In a hand-operated collet chuck, this wheel is turned by a pinion and draws the collet in by its tail thread. Heights are from the chuck's back face.
- Pinion: axis at 21.5, square to the chuck's axis and crossing it; 10 straight bevel teeth, module 2 at the large end, 20°, addendum 1.35 and shift +0.35 modules, standing 28 to 40 mm from the chuck's axis. Four pinion turns make one turn of this wheel. Backlash 0.1 to 0.25 mm, all taken here.
- Collet thread: 31.45 × 1.27 mm, right hand.
- Housing: 80 mm journal from 34.8 to 38.5; hardened floor at 40; rear hub face at 27.5, 33 to 47 mm across.
- Load: 14 N m at the pinion; about 40 N m here, to give at least 7.6 kN of forward thrust at friction 0.12.
- Greased, oiled once a shift; 300 clampings a day.
- 3,000 a year.

Forty teeth follow from the ratio. They sit on the rear face, which leaves the front face free for thrust. That face bears only on a raised land 44 mm across; the rest is cut back 0.5 mm. The land's friction arm is 0.12 × 19.3 = 2.3 mm and the thread's is about the same, so 40 N m gives 8.6 kN. Bearing on the full face would give 6.8, which is too little.

The wheel is turned from a 42CrMo4 slug, with thread and rim in one holding. The teeth are milled gap by gap, which suits full-radius roots and needs a 5 mm wide trough between teeth and hub for the cutter to run out. It is hardened and tumbled, then rim and faces are ground. The flanks aren't ground, hence 0.2 mm of backlash. The thread is cut 0.2 mm over size to allow for the quench.

The rim is 79.92 mm, with 0.08 of play, and the height of 12.4 mm leaves 0.1 of float.

The model, in CadQuery:

```python
"""Ring gear."""

import cadquery as cq
from math import acos, atan2, cos, degrees, hypot, pi, radians, sin, tan

SEAM = 21.5  # height of the pinion's axis
BREAK = 0.4
RELIEF = 0.5
HUB_END = 27.5
RING_FLOOR = 40
THREAD_D = 31.45
THREAD_LEAD_IN = 0.3
THREAD_PLAY = 0.2
MODULE, PINION_TEETH, RING_TEETH, PRESSURE_ANGLE = 2, 10, 40, 20
BACKLASH = 0.2  # off the ring's teeth
RING_ADDENDUM = 0.5
SHIFT = 0.35
FLANK_DEPTH = 1.15
TOE, HEEL = 28, MODULE * RING_TEETH / 2  # ends of the teeth, from the chuck's axis
OVERRUN = 1.2  # of the gaps past these ends
RATIO = RING_TEETH / PINION_TEETH
PINION_CONE = degrees(atan2(PINION_TEETH, RING_TEETH))
CONE_DISTANCE = hypot(HEEL, HEEL / RATIO)
RING_TIP_SLOPE = tan(radians(PINION_CONE) - atan2(RING_ADDENDUM * MODULE, CONE_DISTANCE))
RING_PLAY, RING_FLOAT = 0.08, 0.1
RING_R, RING_BACK = HEEL - RING_PLAY / 2, HUB_END + RING_FLOAT
RING_HUB_D, RUNOUT_FLOOR, RUNOUT_R = 46, 31.5, 0.8
THRUST_D = 44  # the pull bears on a raised land close round the thread, where friction has a short arm


def gap_outline(cone, shift, thinning):
    """Involute flanks and root of one tooth gap on the back cone. The apex is the origin, the gear's axis is z."""
    alpha = radians(PRESSURE_ANGLE)
    pitch_r = CONE_DISTANCE * tan(radians(cone))
    base_r = pitch_r * cos(alpha)
    foot_r, top_r = max(base_r, pitch_r - FLANK_DEPTH * MODULE), pitch_r + (1.5 + shift) * MODULE
    width = MODULE * (pi / 2 - 2 * shift * tan(alpha)) + thinning
    flank, slopes = [], []
    for step in range(7):
        r = foot_r + (top_r - foot_r) * (step / 6) ** 2
        pressure = acos(base_r / r)
        turn = width / 2 / pitch_r + tan(pressure) - pressure - tan(alpha) + alpha
        flank.append((r * cos(turn) - pitch_r, r * sin(turn)))
        slopes.append((cos(turn + pressure), sin(turn + pressure)))
    opposite = [(x, -y) for x, y in reversed(flank)]
    opposite_slopes = [(-x, y) for x, y in reversed(slopes)]
    c, s = cos(radians(cone)), sin(radians(cone))
    back = cq.Plane(origin=(CONE_DISTANCE * s, 0, CONE_DISTANCE * c), xDir=(c, 0, -s), normal=(s, 0, c))
    return (
        cq.Workplane(back)
        .spline(flank, tangents=[slopes[0], slopes[-1]])
        .lineTo(*opposite[0])
        .spline(opposite, tangents=[opposite_slopes[0], opposite_slopes[-1]])
        .tangentArcPoint(flank[0], relative=False)
        .close()
        .val()
    )


def tooth_gap(cone, shift, thinning=0):
    """The gap tapers to the apex, and runs out past toe and heel."""
    outline = gap_outline(cone, shift, thinning)
    return cq.Solid.makeLoft([outline.scale(end / HEEL) for end in (TOE - OVERRUN, HEEL + OVERRUN)], True)


bore, hub, land, face = (THREAD_D + THREAD_PLAY) / 2, RING_HUB_D / 2, THRUST_D / 2, RING_FLOOR - RELIEF
gap = tooth_gap(90 - PINION_CONE, -SHIFT, BACKLASH)
gaps = (
    cq.Workplane("XY", origin=(0, 0, SEAM))
    .polarArray(0, 0, 360, RING_TEETH)
    .eachpoint(lambda loc: gap.moved(loc), True)
)
gear = (
    cq.Workplane("XZ")
    .moveTo(bore + THREAD_LEAD_IN, RING_BACK)
    .lineTo(hub, RING_BACK)
    .lineTo(hub, RUNOUT_FLOOR - RUNOUT_R)
    .tangentArcPoint((RUNOUT_R, RUNOUT_R))
    .lineTo(TOE - RUNOUT_R, RUNOUT_FLOOR)
    .tangentArcPoint((RUNOUT_R, -RUNOUT_R))
    .lineTo(TOE, SEAM + TOE * RING_TIP_SLOPE)
    .lineTo(RING_R, SEAM + RING_R * RING_TIP_SLOPE)
    .lineTo(RING_R, face - BREAK)
    .lineTo(RING_R - BREAK, face)
    .lineTo(land + RELIEF, face)
    .lineTo(land, RING_FLOOR)
    .lineTo(bore + THREAD_LEAD_IN, RING_FLOOR)
    .lineTo(bore, RING_FLOOR - THREAD_LEAD_IN)
    .lineTo(bore, RING_BACK + THREAD_LEAD_IN)
    .close()
    .revolve(360, (0, 0, 0), (0, 1, 0))
    .cut(gaps)
)

result = gear
```
